A thin needle guides solder wire to a hot iron tip. Its lean and its depth are set separately, each by one screw. This part joins the needle to a swivel. Datum: the part's inner end, on the axis about which it turns.

- Swivel: a round pocket 7.1 mm across and 5 mm deep. An M3 screw comes through its floor and reaches 3.5 mm into the part.
- Needle: 4 mm across, straight, passing square to the axis and clear of the swivel's face. It must slide when loose.
- The needle is locked from the outer end with an M3 screw, 4 mm long.
- Push along the needle: up to 7 N when wire jams.
- Flux, heat from a 400 °C tip some centimetres away, and frequent resetting.
- 600 a year.

Two settings, two screws, one axis: a short round bar with an M3 thread right through can take both. The inner screw draws the bar against the pocket's floor and fixes the lean. The outer one presses on the needle and fixes its depth.

The bar is 7 mm across, so it turns in the pocket with 0.1 mm of play. The cross hole is 4.05 mm and has its middle 7.5 mm from the inner end. That puts the needle 0.5 mm clear of the swivel's face and 2 mm clear of the inner screw's end, so neither setting disturbs the other.

With 13 mm of length, 3.5 mm of thread is left outside the needle for the lock screw. Beside the needle about 1.5 mm of wall remains, ample for 7 N.

I turn it from 303 stainless, which cuts freely and stands flux. It is tapped in the lathe, then drilled across.

CAD program (build123d, mm):

```python
"""Needle eye. One screw draws it into the swivel and fixes the lean; the other locks the needle."""

from build123d import *

PITCH = {2: 0.4, 3: 0.5, 4: 0.7, 5: 0.8, 6: 1, 8: 1.25}
CORE = {2: 1.6, 3: 2.5, 4: 3.3, 5: 4.2, 6: 5, 8: 6.8}
EYE_D = 7
EYE_L = 13
EYE_SUNK = 5
NEEDLE_D = 4
WAYS = {"+x": (1, 0, 0), "-x": (-1, 0, 0), "+y": (0, 1, 0), "-y": (0, -1, 0), "+z": (0, 0, 1), "-z": (0, 0, -1)}
DOWN = (Align.CENTER, Align.CENTER, Align.MAX)
CUT = Mode.SUBTRACT
EYE_HOLE = EYE_SUNK + NEEDLE_D / 2 + 0.5


def spots(way, level, pattern):
    """Places on a face that looks along way and lies at level; pattern gives the other two coordinates in x, y, z order."""
    k = "xyz".index(way[1])
    return [Plane(origin=(*p[:k], level, *p[k:]), z_dir=WAYS[way]).location for p in pattern]


def holes(places, d, depth):
    with Locations(*places):
        Cylinder(d / 2, depth, align=DOWN, mode=CUT)


def tapped(places, m, depth, blind=False):
    holes(places, m, depth)
    if blind:
        holes(places, CORE[m], depth + 2 * PITCH[m])


def outline(points, mode=Mode.ADD):
    area = sum(a[0] * b[1] - b[0] * a[1] for a, b in zip(points, [*points[1:], points[0]]))
    Polygon(*(points if area > 0 else points[::-1]), align=None, mode=mode)


def turned(profile):
    """Revolves a profile of (radius, z) points about z."""
    with BuildSketch(Plane.XZ) as section:
        outline(profile)
    revolve(section.sketch, Axis.Z)


EYE = [(0, 0), (EYE_D / 2 - 0.3, 0), (EYE_D / 2, 0.3), (EYE_D / 2, EYE_L - 0.5), (EYE_D / 2 - 0.5, EYE_L), (0, EYE_L)]

with BuildPart() as eye:
    turned(EYE)
    holes(spots("+x", EYE_D / 2, [(0, EYE_HOLE)]), NEEDLE_D + 0.05, EYE_D)
    tapped(spots("-z", 0, [(0, 0)]), 3, EYE_L)

result = eye.part
```
